A food cabinet stands on two welded aluminium sills that run front to back. Cross members tie them together and hold up the sheet metal floor between them.

- The sills' inner faces are 421.2 apart. They are tubes 34.925 high, with 2.1 walls.
- The floor lies on the sills' top faces and should rest on the cross members too.
- Nothing may hang below the sills: a laser scanner looks out underneath.
- The floor carries 200 N of food. Assume that all of it stands over the middle of one member.
- Once joined, the whole frame passes through a coating oven.
- Three per cabinet, 450 a year.

A tube as high as the sills meets both limits at once: its top carries the floor and its underside stays level with theirs. I take 25.4 × 34.925 in 6063-T6 with a 2.1 wall, which matches the sills' wall for even welding, and saw it square to 421.2.

With 200 N at mid span the moment is 200 × 0.421 / 4 = 21 N m. The section modulus is 2,230 mm³, so the stress is 9.4 MPa and the sag about 0.1 mm.

Welding shuts both ends, and trapped air would blow through the last of the weld and swell in the coating oven. A 3 mm vent lets it out. It sits in the underside, where floor spills can't run in. That is the tension side at mid span, but even a threefold local rise stays near 30 MPa.

CAD program (OpenSCAD, mm):

```openscad
// Cross sill.

$fn = 96;
eps = 0.01;

POST_X = 223.3;
TUBE = 25.4;
TUBE_H = 34.925;
TUBE_WALL = 2.1;
POST_IN = POST_X - TUBE / 2;
TUBE_VENT = 3;

module tube(w, h, length) {
    linear_extrude(length)
        difference() {
            square([w, h], center = true);
            square([w - 2 * TUBE_WALL, h - 2 * TUBE_WALL], center = true);
        }
}

depth = TUBE;
height = TUBE_H;

difference() {
    translate([-POST_IN, 0, 0])
        rotate([90, 0, 90])
            tube(depth, height, 2 * POST_IN);
    translate([0, 0, -height / 2 - eps])
        cylinder(d = TUBE_VENT, h = TUBE_WALL + 2 * eps);
}
```
